Needed, 1,500 a year: the sliding jaw that holds a tight loop of polypropylene band, 0.6 mm thick and pulling 450 N, while its ends are joined. Heights are from the camshaft axis, sideways sizes from the jaw's centre. It slides between heights 54 and 94 in a channel 22.02 mm deep, with its wall at −14 mm and the next bar's centre at 28 mm. It rests 6 mm below a pad at height 117 that slides away only after the grip and has 0.3 mm grooves at ±2 and ±6 mm, and a cam lifts it 6.2 mm. The lift comes through a 15.94 mm plunger and a 15 mm spring of 520 N, 30 mm long from height 68. A 4 mm cross pin at 58 lets it yield 2 mm; a 4 mm return-spring pin enters in front at 102. The cam roller reaches 45. On the right the band runs under a plate from 15 mm on, underside 115.5.

Smooth jaws would hold about 2 × 0.25 × 520 = 260 N on this band, too little for 450 N. So the top has three shallow round gullets, 4 mm apart, which leave four narrow teeth opposite the pad's grooves.

The bar is 27.98 × 21.96 mm, a sliding fit beside its neighbour and in the channel, and 63 mm tall from height 48. That clears the roller even when the plunger yields.

A 16 mm bore, 50 mm deep, takes plunger and spring and leaves 13 mm of solid head. A cross slot gives the pin its 2 mm. The return pin's hole enters 2 mm above the bore's end.

The top falls away 3 mm on both sides. On the right the band dips under the plate, 1.5 mm below the pad, and a square corner would kink it.

It is O1 tool steel, milled, hardened and ground, because teeth and sliding faces both wear.

The model, in OpenSCAD:

```openscad
/*
Holding gripper. Here z = 0 is its foot, 48 mm above the camshaft axis.
*/

$fn = 96;

ANVIL_Z = 120;
CAM_PITCH = 14;
BAR_PITCH = 2 * CAM_PITCH;
BAR_DEPTH = 22;
BAR_Z = 48;
PLAY = 0.04;
CUT_GAP = 0.02;
BORE = 16;
BORE_L = 50;
PIN_Z = 58;
OVERTRAVEL = 2;
HOOK_Z = 102;
DROP = 9;
GULLETS = [-4, 0, 4];

w = BAR_PITCH - CUT_GAP;
d = BAR_DEPTH - PLAY;
top = ANVIL_Z - DROP - BAR_Z;

eps = 0.01;

module body() {
    rotate([90, 0, 0])
        linear_extrude(d, center = true)
            difference() {
                polygon([
                    [-w / 2, 0], [w / 2, 0], [w / 2, top - 3],
                    [6.1, top], [-6.1, top], [-w / 2, top - 3]
                ]);
                for (x = GULLETS)
                    translate([x, top + 2.95])
                        circle(d = 7);
            }
}

module pin_slot() {
    travel = OVERTRAVEL - 0.1;
    translate([0, 0, PIN_Z - BAR_Z + OVERTRAVEL / 2])
        rotate([90, 0, 0])
            linear_extrude(2 * d, center = true)
                hull()
                    for (y = [-travel / 2, travel / 2])
                        translate([0, y])
                            circle(d = 4.1);
}

module bore() {
    translate([0, 0, -eps])
        cylinder(h = BORE_L + eps, d = BORE);
}

module hook_hole() {
    translate([0, -d / 2 - eps, HOOK_Z - BAR_Z])
        rotate([-90, 0, 0])
            cylinder(h = 10.5 + eps, d = 4);
}

difference() {
    body();
    pin_slot();
    bore();
    hook_hole();
}
```
